- Carries a wire feeder on top of a welding robot's elbow, and holds the welding leads beside it.
- Datum: midway between the elbow pad's rear pair of threads, at pad height.
- Pad threads, M8: 39 mm to each side, at 0 and 60 mm forward. The flat pad ends about 20 mm behind the datum, with free air beyond.
- Feeder foot: 94 mm wide, from 20 to 97 mm behind the datum, with M6 bolt holes 38 mm to each side at 52 and 88 mm.
- The feeder's wire line allows 4 mm between pad and foot.
- Load: 12 kg in all, swung with the arm.
- Leads, a 25 mm bundle, pass along the right side and need tying at two places about 95 mm apart.
- Spatter, knocks.
- 800 a year.

The feeder's bolts lie behind the pad, so the tray is a short cantilever. From the pad's end to the middle of those bolts is 50 mm, and 12 kg there makes 5.9 N m.

I fold 4 mm S235 into a channel, 120 mm wide, 44 mm high and 178 mm long. Its section modulus is about 4,100 mm³, so the static stress is 1.4 MPa. That leaves plenty for the arm's swings and for knocks. The floor is the 4 mm that the wire line allows.

Inside, the channel is 112 mm wide, 9 mm clear of the foot on each side. Four 9 mm holes meet the pad, and four 6.6 mm holes the feeder. The latter hang in free air, so nuts go on from below.

Two 6 mm holes in the right wall, 34 mm up and 95 mm apart, take the ties for the leads. The part is laser-cut, folded and powder-coated.

The part in FreeCAD (millimetres):

```python
"""Feeder tray. x runs forward, y to the left and z up from the pad; the brief's datum is at x = -50."""

import math
import FreeCAD as App
import Part
from FreeCAD import Vector


def grid(us, vs):
    return [(u, v) for u in us for v in vs]


CLEAR = {3: 3.4, 4: 4.5, 5: 5.5, 6: 6.6, 8: 9, 10: 11, 12: 13.5, 16: 18}
FEEDER_PAD_BOLTS = grid((-50, 10), (-39, 39))
TRAY_FROM, TRAY_TO, TRAY_WIDE, TRAY_HIGH, TRAY_SHEET = -150, 28, 120, 44, 4
FEEDER_SCREWS, TRAY_TIES = grid((-138, -102), (-38, 38)), grid((-40, -135), (TRAY_HIGH - 10,))


def folded(half_section, inner, outer, thick, start, end):
    """A symmetric folded section along y; the corners listed in inner and outer get the bend radii."""
    section = [*half_section, *[(-x, z) for x, z in reversed(half_section)]]
    points = [Vector(x, start, z) for x, z in section]
    sheet = Part.Face(Part.makePolygon(points + points[:1])).extrude(Vector(0, end - start, 0))
    for corners, radius in ((inner, thick), (outer, 2 * thick)):
        edges = [
            e for e in sheet.Edges
            if any(math.dist((abs(e.CenterOfMass.x), e.CenterOfMass.z), half_section[k]) < 0.01 for k in corners)
        ]
        sheet = sheet.makeFillet(radius, edges)
    return sheet


half, t = TRAY_WIDE / 2, TRAY_SHEET
tray = folded([(half, 0), (half, TRAY_HIGH), (half - t, TRAY_HIGH), (half - t, t)], (3,), (0,), t, TRAY_FROM, TRAY_TO)
tray = tray.rotated(Vector(0, 0, 0), Vector(0, 0, 1), -90)

holes = [Part.makeCylinder(CLEAR[8] / 2, t + 2, Vector(x, y, -1)) for x, y in FEEDER_PAD_BOLTS]
holes += [Part.makeCylinder(CLEAR[6] / 2, t + 2, Vector(x, y, -1)) for x, y in FEEDER_SCREWS]
holes += [Part.makeCylinder(6 / 2, t + 2, Vector(x, -half - 1, z), Vector(0, 1, 0)) for x, z in TRAY_TIES]

result = tray.cut(holes)
Part.show(result)
```
